Between a robot's roll reducer and its wrist fork we need a connecting piece. Zero is the reducer's output face; plus is toward the fork.

The output is 62 mm across, with eight M4 on 46; the reducer's fixed body, 74 mm across, comes to −3, and its 95 mm flange to −11. The reducer's hollow input shaft, 26 mm across, turns inside the output and stands out to +1. The fork's rear face is at +12: 124 mm across, 70 mm register 3.5 deep, four M6 at ±51, ±18 mm, an 8 mm dowel at 51, 0. Its screws must go in from the reducer's side, as the fork hides its own face.

Through the middle comes a fixed plastic tube, 19 mm across, ending at +8. Gear grease must not get past it, so a 19 x 30 x 5 lip seal goes round it. Six thin leads leave the tube, with plugs that need a 16 mm hole, and from there they turn with the fork; a slit grommet for a 1.5 mm panel grips them.

The piece turns in a 135 mm bore. Peak torque is 56 N·m. 60 a year.

Everything here is round and coaxial, so this is a disc turned from a slug of 6061-T6, with its holes drilled on the mill. It is 124 mm across, like the fork, and clears the bore by 5.5 mm all round.

The back edge laps 2 mm over the reducer's output and centres on it, which leaves 1 mm to the fixed body. In front a 70 mm spigot, 3 mm high, centres the fork.

The M4 heads sink 8.5 mm into the front, so the fork can close over them. At peak torque each carries 56 / (8 × 0.023) = 300 N. The M6 holes run straight through for screws from behind, and the dowel is pressed in.

The middle does two jobs in 15 mm of depth. The lip seal sits in a 30 mm seat at the back, pushed home to the floor at +7, so that it clears the input shaft by 1 mm. In front of it a web 1.5 mm thick, with a 16 mm hole, takes the grommet after the plugs have passed.

The part in FreeCAD (millimetres):

```python
"""Roll flange. z runs toward the fork; the reducer's output face, the brief's zero, lies at z = -170."""

import math
import FreeCAD as App
import Part
from FreeCAD import Vector

CLEAR = {3: 3.4, 4: 4.5, 5: 5.5, 6: 6.6, 8: 9, 10: 11, 12: 13.5}
DOWEL_D = 8
DOWEL_TIGHT = DOWEL_D - 0.02


def polar(r, angle):
    return r * math.cos(math.radians(angle)), r * math.sin(math.radians(angle))


def ring(circle, count, start=0):
    return [polar(circle / 2, start + 360 * k / count) for k in range(count)]


def corners(x, y):
    return [(x, y), (-x, y), (-x, -y), (x, -y)]


def drill(points, d, top, depth):
    """Cylinders that go down from z = top."""
    return [Part.makeCylinder(d / 2, depth, Vector(x, y, top - depth)) for x, y in points]


def chamfered(profile):
    """The corners of a turned profile, (r, z); a third number is a chamfer on that corner."""
    points = []
    for before, corner, after in zip([profile[-1], *profile], profile, [*profile[1:], profile[0]]):
        for other in (before, after) if len(corner) == 3 else ():
            share = corner[2] / math.dist(corner[:2], other[:2])
            points.append(tuple(a + (b - a) * share for a, b in zip(corner[:2], other)))
        if len(corner) == 2:
            points.append(corner)
    return points


def spin(profile):
    """Revolves a profile about the z axis."""
    points = [Vector(r, 0, z) for r, z in chamfered(profile)]
    section = Part.Face(Part.makePolygon(points + points[:1]))
    return section.revolve(Vector(0, 0, 0), Vector(0, 0, 1), 360)


FIT = 0.04
GUIDE_SEAL = (19, 30, 5)  # in the roll flange: it shuts the hollow shaft, and so the gear room, off from the fork
ROLL_SEAT = -189
ROLL_OUTPUT_D, ROLL_OUTPUT, ROLL_OUTPUT_SCREWS = 62, 19, ring(46, 8)
FORK_SCREWS = corners(51, 18)
FORK_DOWEL = [(51, 0)]
GUIDE_BORE = 16
GUIDE_END = ROLL_SEAT + ROLL_OUTPUT + 8
ROLL_FACE, FORK_REAR = ROLL_SEAT + ROLL_OUTPUT, -158
ROLL_FLANGE_D, FORK_PILOT, FORK_PILOT_DEPTH = 124, 70, 3
GROMMET_HOLE = GUIDE_BORE
GROMMET_PANEL = 1.5
GROMMET_FLANGE = 2
GROMMET_ROOM = 24
GUIDE_SEAL_FLOOR, GROMMET_FACE = GUIDE_END - 1, FORK_REAR + FORK_PILOT_DEPTH - GROMMET_FLANGE
ROLL_FLANGE_PROFILE = [(GUIDE_SEAL[1] / 2, ROLL_FACE, 0.5), (ROLL_OUTPUT_D / 2 + FIT / 4, ROLL_FACE), (ROLL_OUTPUT_D / 2 + FIT / 4, ROLL_FACE - 2, 0.5), (ROLL_FLANGE_D / 2, ROLL_FACE - 2, 1),
                       (ROLL_FLANGE_D / 2, FORK_REAR, 0.5), ((FORK_PILOT - FIT) / 2, FORK_REAR), ((FORK_PILOT - FIT) / 2, FORK_REAR + FORK_PILOT_DEPTH, 0.5),
                       (GROMMET_ROOM / 2, FORK_REAR + FORK_PILOT_DEPTH, 0.5), (GROMMET_ROOM / 2, GROMMET_FACE), (GROMMET_HOLE / 2, GROMMET_FACE), (GROMMET_HOLE / 2, GROMMET_FACE - GROMMET_PANEL),
                       (GROMMET_ROOM / 2, GROMMET_FACE - GROMMET_PANEL), (GROMMET_ROOM / 2, GUIDE_SEAL_FLOOR), (GUIDE_SEAL[1] / 2, GUIDE_SEAL_FLOOR)]
ROLL_FLANGE_HOLES = drill(ROLL_OUTPUT_SCREWS, CLEAR[4], FORK_REAR + FORK_PILOT_DEPTH, FORK_REAR + FORK_PILOT_DEPTH - ROLL_FACE)
ROLL_FLANGE_RECESSES = drill(ROLL_OUTPUT_SCREWS, 8, FORK_REAR + FORK_PILOT_DEPTH, 8.5)
FORK_BOLT_HOLES = drill(FORK_SCREWS, CLEAR[6], FORK_REAR, FORK_REAR - ROLL_FACE + 2)
ROLL_FLANGE_DOWEL = drill(FORK_DOWEL, DOWEL_TIGHT, FORK_REAR, FORK_REAR - ROLL_FACE + 2)  # reamed

result = spin(ROLL_FLANGE_PROFILE)
for hole in ROLL_FLANGE_HOLES + ROLL_FLANGE_RECESSES + FORK_BOLT_HOLES + ROLL_FLANGE_DOWEL:
    result = result.cut(hole)
result = result.removeSplitter()
Part.show(result)
```
